On the front of a floor-printing robot, a circuit board of 104 x 72 mm sits on a flat plate of 166 x 115 mm and needs a cover that also carries its sockets. From the board's centre, four M3 posts, 28 mm tall, stand 30 mm to each side and 47 mm above and below. Sockets with 16 mm threads face right at 21 mm above and 39 mm below, and sockets with 12 mm threads face left at 13 and 32 mm above, all 16.5 mm in front of the plate; they reach 7 mm in from the cover's outer face, and the larger nuts are 19 mm across flats. A bracket for the print head is screwed on through the lower posts and can press on each with 130 N. Ink, splashes and dust reach it; 20 a year.

Ink and wet dust speak for stainless steel, and 20 boxes a year for laser and press brake. One 1 mm sheet of 304 makes the front and four bent sides, open toward the plate.

The box is 130 x 108 mm and 29 mm deep, so its front lies on the 28 mm posts and its edges just reach the plate. From its outer side faces to the board are 13 mm: 7 for the sockets and 6 for their wires. The depth suits the large nuts, which are 22 mm over their corners and turn between 5.5 and 27.5 mm from the plate.

The bracket's push goes through the sheet straight into the posts: 130 N on about 17 mm² is 8 MPa.

The sides stop short of each other by 1.8 mm at the corners, which spares welding. Left open, the two upper slits would let ink that lands on the box's top run onto the sockets' contacts. So after bending they are filled with neutral-cure silicone over their whole depth of 29 mm; the lower two stay open as drains. The edges only touch the plate, and ink could creep in there too: just before the box is screwed on, a bead of the same silicone is laid on its top and side edges. What oozes out is wiped off, as the bracket stands on the plate only 1 mm from the box's sides. The bead is cut to take the box off, and laid anew afterwards. Even then the box isn't dust-tight, and the board needs varnish. The model shows the bare sheet, without the silicone.

The model, in CadQuery:

```python
"""Driver box. x points right, y up and z forward; the board's centre is at x = 0, y = 150, and the plate's front face at z = 6."""

import cadquery as cq

SLOT_PLATE_GAP = 3
SLOT_PLATE_T = 3
BOX_BACK = SLOT_PLATE_GAP + SLOT_PLATE_T
BOX_HALF, BOX_Z, BOX_FRONT, BOX_T, BOX_RELIEF = 65, (96, 204), 35, 1, 0.3
COLUMN_SCREWS, COVER_TOP_SCREWS = [[(x, z) for x in (-30, 30)] for z in (103, 197)]  # the lower pair holds the print head's bracket too
BOX_SCREWS = COLUMN_SCREWS + COVER_TOP_SCREWS
SOCKET_Y, VALVE_SOCKET_Z, DATA_SOCKET_Z = 22.5, (171, 111), (163, 182)
CLEARANCE = {2: 2.4, 2.5: 2.9, 3: 3.4, 4: 4.5, 5: 5.5, 6: 6.6}


def channel(width, length):
    """A sheet bent down along both sides: width across x, length along y, open at z = 0."""
    centred = (True, True, False)
    outside = cq.Workplane("XY").box(width, length, depth, centered=centred).edges("|Y and >Z").fillet(2 * BOX_T)
    inside = cq.Workplane("XY").box(width - 2 * BOX_T, length, depth - BOX_T, centered=centred).edges("|Y and >Z").fillet(BOX_T)
    return outside.cut(inside)


(low, high), edge, depth = BOX_Z, 2 * BOX_T, BOX_FRONT - BOX_BACK
inset = edge + BOX_RELIEF
width, height, middle = 2 * BOX_HALF, high - low, (low + high) / 2

# The bare sheet: after bending, silicone fills the two upper corner slits; at assembly it seals the top and side edges to the plate
sides = channel(width, height - 2 * inset).translate((0, middle, BOX_BACK))
ends = channel(height, width - 2 * inset).rotate((0, 0, 0), (0, 0, 1), 90).translate((0, middle, BOX_BACK))
cover = (
    cq.Workplane("XY", origin=(0, middle, BOX_FRONT - BOX_T))
    .box(width - 2 * edge, height - 2 * edge, BOX_T, centered=(True, True, False))
    .union(sides)
    .union(ends)
)

screw_holes = (
    cq.Workplane("XY", origin=(0, 0, BOX_FRONT - BOX_T))
    .pushPoints(BOX_SCREWS)
    .circle(CLEARANCE[3] / 2)
    .extrude(BOX_T)
)
valve_holes = cq.Workplane("YZ").pushPoints([(z, SOCKET_Y) for z in VALVE_SOCKET_Z]).circle(16.2 / 2).extrude(BOX_HALF)
data_holes = cq.Workplane("YZ").pushPoints([(z, SOCKET_Y) for z in DATA_SOCKET_Z]).circle(12.2 / 2).extrude(-BOX_HALF)

result = cover.cut(screw_holes).cut(valve_holes).cut(data_holes)
```
